Behind the front cover of an indoor robot, a laser scanner and two depth sensors need one common support, so that they keep their places to each other. Datum: floor level midway between the drive wheels; x right, y rearward, z up, in mm.
- Floor plate: top at z 46, tapped M5 holes at (±25, -92).
- Scanner: 260 g, 66 wide, y -190 to -118, underside at z 124, M3 threads at (-25, -176) and (25, -126).
- Sensor brackets, with sensors under 50 g each: feet at z 124, M3 screws from above at (±82.5, -135.7) and (±56.5, -150.7).
- Castor mounts fill much of the floor ahead of y -108, up to z 84.
- The cover's inner face passes (0, -203) and (±104, -185).
- The scan must stay level: less than 0.1 degree of tilt under the sensors' weight.
- 3,000 a year.

Tilt matters here more than strength. The support stands behind the castor mounts and reaches forward over them, so it takes the form of a Z: a foot on the floor plate, an upright leg and a shelf with its top at z 124. One mild steel blank, laser cut, folded twice and zinc plated, does it without welds.

The leg is 80 mm wide and 3 mm thick. About 3.5 N, some 48 mm ahead of it, bends it by roughly 0.02 degree, well inside the limit.

Ahead of the leg the shelf widens to 208 mm for the depth sensors. Its front corners are cut off on a slant, because square ones at (±104, -186) would hit the cover. The sensor feet screw into M3 threads in the shelf, one diameter deep. The scanner is screwed from below through 3.4 mm holes, and the foot has 5.5 mm holes.

The part in build123d (millimetres):

```python
"""Lidar shelf."""

import math
from build123d import *

SUB = Mode.SUBTRACT
FRONT_EYE, FRONT_EYE_YAW = (89, -177, 161), 30
SIDE_EYE = (170, -12, 273)
EYE_TILT = 45
BRACKET_T = 3
FLOOR_Z, FLOOR_T, DECK_Z, DECK_T = 41, 5, 230, 6
FLOOR_TOP, DECK_TOP = FLOOR_Z + FLOOR_T, DECK_Z + DECK_T
LIDAR_Y = -162
SHELF_Y, SHELF_FEET, LIDAR_HOLES = -108, [(x, -92) for x in (-25, 25)], [(-25, -14), (25, 36)]
EYE_HOLES = (-15, 15)
EYE_FOOT = 39
EYE_RISE = SIDE_EYE[2] - DECK_TOP
SHELF_TOP = FRONT_EYE[2] - EYE_RISE


def sin(degrees):
    return math.sin(math.radians(degrees))


def cos(degrees):
    return math.cos(math.radians(degrees))


def across(*corners, radius=0, reach=400):
    """A block that runs through the robot from side to side; its section has corners (y, z) or (y, z, radius)."""
    with BuildPart() as block:
        with BuildSketch(Plane.YZ) as section:
            Polygon(*[c[:2] for c in corners], align=None)
            for c in corners:
                if r := c[2] if len(c) > 2 else radius:
                    fillet(section.vertices().sort_by_distance(c[:2])[0], r)
        extrude(amount=reach, both=True)
    return block.part


UP = Vector(0, 0, 1)


def facing(at, yaw, tilt):
    """A plane at this point that looks out to the front, turned to the right by yaw and up by tilt."""
    return Plane(at, (cos(yaw), sin(yaw), 0), (sin(yaw) * cos(tilt), -cos(yaw) * cos(tilt), sin(tilt)))


FRONT_EYES = [facing((s * FRONT_EYE[0], *FRONT_EYE[1:]), s * FRONT_EYE_YAW, EYE_TILT) for s in (-1, 1)]
M3 = 3
FREE = {3: 3.4, 4: 4.5, 5: 5.5, 6: 6.6}  # clearance holes


def folded(path, thickness, radius):
    """The section of a bent sheet as corners (u, v, radius): path is one face, and the metal lies to its left."""
    points = [Vector(p) for p in path]
    ways = [(b - a).normalized() for a, b in zip(points, points[1:])]
    near, far = [], []
    for k, p in enumerate(points):
        a, b = ways[max(k - 1, 0)], ways[min(k, len(ways) - 1)]
        q, turn = p + UP.cross(a + b) * (thickness / (1 + a.dot(b))), a.cross(b).Z
        radii = (0, 0) if abs(turn) < 1e-9 else (radius + thickness, radius) if turn > 0 else (radius, radius + thickness)
        near.append((p.X, p.Y, radii[0]))
        far.append((q.X, q.Y, radii[1]))
    return near + far[::-1]


def outline(corners, radius=0):
    """A sketch through corners (u, v) or (u, v, radius)."""
    with BuildSketch() as shape:
        Polygon(*[c[:2] for c in corners], align=None)
        for c in corners:
            if r := c[2] if len(c) > 2 else radius:
                fillet(shape.vertices().sort_by_distance(c[:2])[0], r)
    return shape.sketch


def spots(place, points):
    return [tuple((place * Pos(*p)).position)[:2] for p in points]


def flat(eye):
    """The place on the shelf's top from which a sensor's bracket rises."""
    return Pos(*eye.origin - UP * EYE_RISE) * Rot(0, 0, math.degrees(math.atan2(eye.x_dir.Y, eye.x_dir.X)))


EYE_FEET = [(x, EYE_FOOT) for x in EYE_HOLES]
LIDAR_AT = Pos(0, LIDAR_Y, SHELF_TOP)

plan = [(40, -80, 0), (40, -122, 3), (104, -122, 6), (104, -152, 6), (44, -186, 6)]
with BuildPart() as shelf:
    add(across(*folded([(-190, SHELF_TOP - BRACKET_T), (SHELF_Y, SHELF_TOP - BRACKET_T), (SHELF_Y, FLOOR_TOP), (-82, FLOOR_TOP)], BRACKET_T, 3)))
    with BuildSketch(Plane.XY.offset(FLOOR_TOP)):
        add(outline(plan + [(-x, y, r) for x, y, r in plan[::-1]]))
        for d, points in ((FREE[5], SHELF_FEET), (FREE[3], spots(LIDAR_AT, LIDAR_HOLES)), (M3, [p for eye in FRONT_EYES for p in spots(flat(eye), EYE_FEET)])):
            with Locations(*points):
                Circle(d / 2, mode=SUB)
    extrude(amount=100, mode=Mode.INTERSECT)

result = shelf.part
```
